- 8,000 a year, half for each side of a 1U rack housing.
- Job: hang the housing on the rack's front posts and let the installer set it forward or back.
- Datum: housing's side face x = 0, front stop face y = 0, mid-height z = 0.
- Housing side: two M4 screws with 8 mm toothed washers at (y 33, z 5.5) and (y 91, z -5.5). The other side has this pattern turned half a turn about y.
- Adjustment: at least 30 mm in all, most of it with the ear moved forward.
- Rack side: holes 15.55 mm outboard of the side face, at z = ±15.9, for M6 screws. The face ends 24.3 mm outboard.
- Height at most 44.45 mm; 8 mm of room beside the housing, screw heads included.
- A front plate 1 mm inside the side face must pass between the ears.
- Load: about 27 N down on each ear with the drawer open.

The ear is an angle of 2 mm DC01, blanked, bent and powder coated. With washer and screw head it stands 5.6 mm off the housing, within the 8 mm of room.

The long leg runs back to y = 124 and has one slot for each screw, 4.5 mm wide. Their centres run from 24 to 64 and from 78 to 118. Both screws stay in their slots while the ear moves 27 mm forward or 9 mm back, which makes 36 mm.

The slots lie 5.5 mm above and below the middle, as the screws do. Turned over, the ear therefore fits the other side, and one die makes all 8,000.

The face is 43.65 mm high with two 10 x 7 slots for the rack screws. Behind the bend the leg narrows to 29 mm, which still covers both washers. Corners that hands meet are rounded to 2 mm.

The model, in FreeCAD:

```python
"""Ear. Rack ear; two slots set the housing's depth in the rack."""

import math

import FreeCAD as App
import Part
from FreeCAD import Vector

RACK_W, HEIGHT = 482.6, 43.65
RACK_HOLES, RACK_SLOT = (465.1, 31.75), (10, 7)
MID = HEIGHT / 2
T_PLATE = 1.2
T_EAR = 2
EAR_R = 2
CORNER_R = 2
M4_CLEAR = 4.5
WIDTH = 434
HALF = WIDTH / 2
EAR_LEG, EAR_LEG_H, EAR_ROOT = 124, 29, 10
EAR_SLOTS = [(33, 24, 64, 5.5), (91, 78, 118, -5.5)]
SIDES = (-1, 1)

reach, outer_r = RACK_W / 2 - HALF, EAR_R + T_EAR


def slot(start, end, width, depth):
    """Slot between two end centres, extruded along the vector depth."""
    along = (end - start).normalize() * (width / 2)
    across = along.cross(depth).normalize() * (width / 2)
    outline = [
        Part.LineSegment(start + across, end + across),
        Part.Arc(end + across, end + along, end - across),
        Part.LineSegment(end - across, start - across),
        Part.Arc(start - across, start - along, start + across),
    ]
    return Part.Face(Part.Wire([g.toShape() for g in outline])).extrude(depth)


def is_parallel(edge, axis):
    return abs(edge.tangentAt(edge.FirstParameter).dot(axis)) > 0.9999


# Bent sheet
bend = Vector(-outer_r, outer_r - T_PLATE, -MID)
diagonal = Vector(math.sqrt(0.5), -math.sqrt(0.5), 0)
p1 = Vector(-reach, -T_PLATE, -MID)
p2 = Vector(-outer_r, -T_PLATE, -MID)
p3 = Vector(0, outer_r - T_PLATE, -MID)
p4 = Vector(0, EAR_LEG, -MID)
p5 = Vector(-T_EAR, EAR_LEG, -MID)
p6 = Vector(-T_EAR, outer_r - T_PLATE, -MID)
p7 = Vector(-outer_r, T_EAR - T_PLATE, -MID)
p8 = Vector(-reach, T_EAR - T_PLATE, -MID)
profile = [
    Part.LineSegment(p1, p2),
    Part.Arc(p2, bend + diagonal * outer_r, p3),
    Part.LineSegment(p3, p4),
    Part.LineSegment(p4, p5),
    Part.LineSegment(p5, p6),
    Part.Arc(p6, bend + diagonal * EAR_R, p7),
    Part.LineSegment(p7, p8),
    Part.LineSegment(p8, p1),
]
ear = Part.Face(Part.Wire([g.toShape() for g in profile])).extrude(Vector(0, 0, HEIGHT))

# Narrower leg
for side in SIDES:
    z = side * (EAR_LEG_H + HEIGHT) / 2
    ear = ear.cut(
        Part.makeBox(2 * T_EAR, EAR_LEG, HEIGHT, Vector(-T_EAR, EAR_ROOT, z - HEIGHT / 2))
    )

# Rounded corners of the leg and of the plate's free end
corners = [
    e
    for e in ear.Edges
    if (is_parallel(e, Vector(1, 0, 0)) and e.CenterOfMass.y > EAR_ROOT - 1)
    or (is_parallel(e, Vector(0, 1, 0)) and e.CenterOfMass.x < -reach + 0.01)
]
ear = ear.makeFillet(CORNER_R, corners)

# Rack slots
slot_x = HALF - RACK_HOLES[0] / 2
half_travel = (RACK_SLOT[0] - RACK_SLOT[1]) / 2
for side in SIDES:
    z = side * RACK_HOLES[1] / 2
    ear = ear.cut(
        slot(
            Vector(slot_x - half_travel, -T_EAR, z),
            Vector(slot_x + half_travel, -T_EAR, z),
            RACK_SLOT[1],
            Vector(0, 2 * T_EAR, 0),
        )
    )

# Depth slots
for _, first, last, z in EAR_SLOTS:
    ear = ear.cut(
        slot(Vector(-T_EAR, first, z), Vector(-T_EAR, last, z), M4_CLEAR, Vector(T_EAR, 0, 0))
    )

result = ear
Part.show(result)
```
